Link between a servomotor and the elbow reducer of a robot arm. All distances run from the motor's flange face along its shaft.

1. Shaft: straight-sided splines ISO 14, 6 x 28 x 32, from a 40 mm shoulder at 5 mm to the shaft's end at 58 mm. The end has an M8 thread, 24 mm deep.
2. Driven gears: three spur gears, module 1.5, 20°, 72 teeth, evenly spaced with their axes 67.5 mm from the shaft's. Their teeth lie from 124 to 140 mm.
3. Torque: 24 N m continuous, 38 N m peak, in both directions, at up to 4,500 rpm.
4. It runs in gear oil and must come out together with the motor.
5. Yearly need: 400.

The centre distance settles the teeth: 2 x 67.5/1.5 − 72 = 18. At peak each of the three gears takes 38/0.0135/3 = 940 N, about 130 MPa at the tooth root. Contact and wear call for hard flanks, so it is 16MnCr5, hobbed and case-hardened at the teeth.

The gears lie far beyond the shaft's end, which gives the shape: a 54 mm hub on the splines, a 22 mm stem, then teeth from 122 to 141 mm that overlap the gears on both sides. The stem is thinner than the tooth root, so the hob runs out freely. Bored to 14 mm, it sees 22 MPa in torsion.

An M8x60 screw, its head seated 43 mm up that bore, draws the hub against the shaft's shoulder. The splines are slotted 42 mm long, as the hub's floor lets no broach through, and end in a groove where the tool runs out.

The part in CadQuery (millimetres):

```python
"""A3 pinion. z = 0 is the motor's flange face; the shaft points to -z."""

import math
import cadquery as cq

LEAD = 0.8  # lead-in chamfer
CLEARANCE = {8: 9}

# the reducer
RV3_LENGTH, RV3_GEAR_FACE = 124, 16
MODULE, SUN = 1.5, 18
RV3_FACE = -190  # the output face: y
BACKLASH = 0.08  # of the module, on each gear

# the motor
SHAFT, CORE, SPLINE, SHAFT_LENGTH = 16, 14, 7, 58  # spline ISO 14, 6 x 28 x 32
HUB, DRAW_BOLT = 27, 60
SPLINES, DRAW_THREAD, DRAW_WELL = 6, 20, 14  # an M8 bolt draws each pinion against its shaft's shoulder with some 22 kN
PILOT_DEPTH = 4
MOTOR3_Y = 76  # the flange face


def evenly(count, first=0):
    return [first + 360 * k / count for k in range(count)]


def polar(r, angle, u=0, v=0):
    return u + r * math.cos(math.radians(angle)), v + r * math.sin(math.radians(angle))


def turned(profile):
    """A solid of revolution about z, through corners (r, z)."""
    return cq.Workplane("XZ").polyline(profile).close().revolve(360, (0, 0, 0), (0, 1, 0))


def solid(profile):
    """A profile that is closed along the axis."""
    return [(0, profile[0][1]), *profile, (0, profile[-1][1])]


def gear(module, teeth, z, width):
    """A hobbed 20 degree spur gear, with a gap on +x."""
    pitch, angle, round_tip = module * teeth / 2, math.radians(20), 0.38 * module
    half, sunk = module * (math.pi / 4 + BACKLASH / 2), 1.25 * module - round_tip

    def touch(reach, slope, shift):  # where the rack cuts: radius, degrees from the gap's middle
        u, v = reach * math.cos(slope), pitch - reach * math.sin(slope)
        return math.hypot(u, v), math.degrees(math.atan2(u, v) - shift / pitch)

    centre = half - sunk * math.tan(angle) - round_tip / math.cos(angle)
    root = [touch(sunk / math.sin(s) + round_tip, s, sunk / math.tan(s) - centre) for s in map(math.radians, (55, 32, 20))]
    low = sunk / math.sin(angle) + round_tip
    high = pitch * math.sin(angle) - math.sqrt((pitch + module) ** 2 - (pitch * math.cos(angle)) ** 2)
    flank = [root[-1], *(touch(reach, angle, reach / math.cos(angle) - half) for reach in (0.3 * low + 0.7 * high, high))]

    outline = cq.Workplane("XY", origin=(0, 0, z)).moveTo(*polar(root[-1][0], -root[-1][1]))
    for middle in evenly(teeth):
        floor = [*(polar(r, middle - a) for r, a in root[::-1]), polar(pitch - 1.25 * module, middle), *(polar(r, middle + a) for r, a in root)]
        up, down = [polar(r, middle + a) for r, a in flank], [polar(r, middle + 360 / teeth - a) for r, a in flank[::-1]]
        outline = (
            outline.spline(floor[1:], includeCurrent=True)
            .threePointArc(up[1], up[2])
            .lineTo(*down[0])
            .threePointArc(down[1], down[2])
        )
    return outline.close().extrude(width)


# heights below the motor's flange
near = MOTOR3_Y - RV3_FACE - (RV3_LENGTH + 2 + RV3_GEAR_FACE)
far = near + RV3_GEAR_FACE
top = -PILOT_DEPTH - 1
floor = -SHAFT_LENGTH - 3
neck = floor - 5
relief = max(floor + 4, top - 3 * CORE)
start, end = 2 - near, -1 - far
bolt = DRAW_THREAD - SHAFT_LENGTH - DRAW_BOLT

# radii
stem = min(math.floor(MODULE * (SUN / 2 - 1.25)), HUB)
groove, hole = SHAFT + 0.8, CLEARANCE[8] / 2

body = turned(solid([(stem, start), (stem, neck), (HUB, neck), (HUB, top - LEAD), (HUB - LEAD, top)]))
teeth = gear(MODULE, SUN, end, start - end)
bore = turned(solid([
    (CORE + LEAD, top), (CORE, top - LEAD), (CORE, relief),
    (groove, relief), (groove, floor + 1),  # the slotting tool runs out in the groove
    (CORE - 0.1, floor + 1), (CORE - 0.1, floor),
    (hole, floor), (hole, bolt),
    (DRAW_WELL / 2, bolt), (DRAW_WELL / 2, end - 1),
]))

# the motor's straight-sided splines; they start inside the core, on which the joint centres
splines = (
    cq.Workplane("XY", origin=(0, 0, relief))
    .polarArray((CORE - 1 + SHAFT) / 2, 0, 360, SPLINES)
    .rect(SHAFT - CORE + 1, SPLINE)
    .extrude(top - relief)
)

result = body.union(teeth).cut(bore).cut(splines)
```
